A draining table needs five cross members of one length, 750 a year: three under the tray, between side rails, and two near the floor, between pairs of legs. Side rails and legs alike are 40 mm square, with inner faces 760 mm apart, and each has a 5 mm gas hole at the centre of the joint that must end up covered. Under the tray the member must be level with the side rails' tops and may have to take the full 1,500 N at its middle, and everything is hosed with hot water and detergent.

One plain piece serves both places: 304 square tube, 40 x 40 x 2 mm, sawn square to 760 mm against a stop. Five equal lengths per table mean one saw setting and nothing to mix up at the welding jig.

The 40 mm height matches the side rails, so the tray lies on one flat surface. With 1,500 N at the middle the moment is 1,500 x 760 / 4 = 285 N·m, and the section modulus is 3.54 cm³. That makes 81 MPa, against a yield of about 210 MPa.

The ends stay open. Welded all round, they are shut by the faces they meet, and they cover the gas holes, through which argon reaches the inside of the tube during welding. The piece itself needs no hole.

CAD program (CadQuery, mm):

```python
"""Cross rail. Lower end rail, and bearer under the tray."""

import cadquery as cq

FRAME_W = 840
TUBE, TUBE_R = 40, 3
TUBE_WALL = 2
INNER_W = FRAME_W - 2 * TUBE
length = INNER_W
w = TUBE
h = TUBE
wall = TUBE_WALL
r = TUBE_R

outer = (
    cq.Workplane("YZ")
    .rect(w, h)
    .extrude(length / 2, both=True)
    .edges("|X")
    .fillet(r)
)
bore = (
    cq.Workplane("YZ")
    .rect(w - 2 * wall, h - 2 * wall)
    .extrude(length / 2, both=True)
    .edges("|X")
    .fillet(r - wall)
)

result = outer.cut(bore)
```
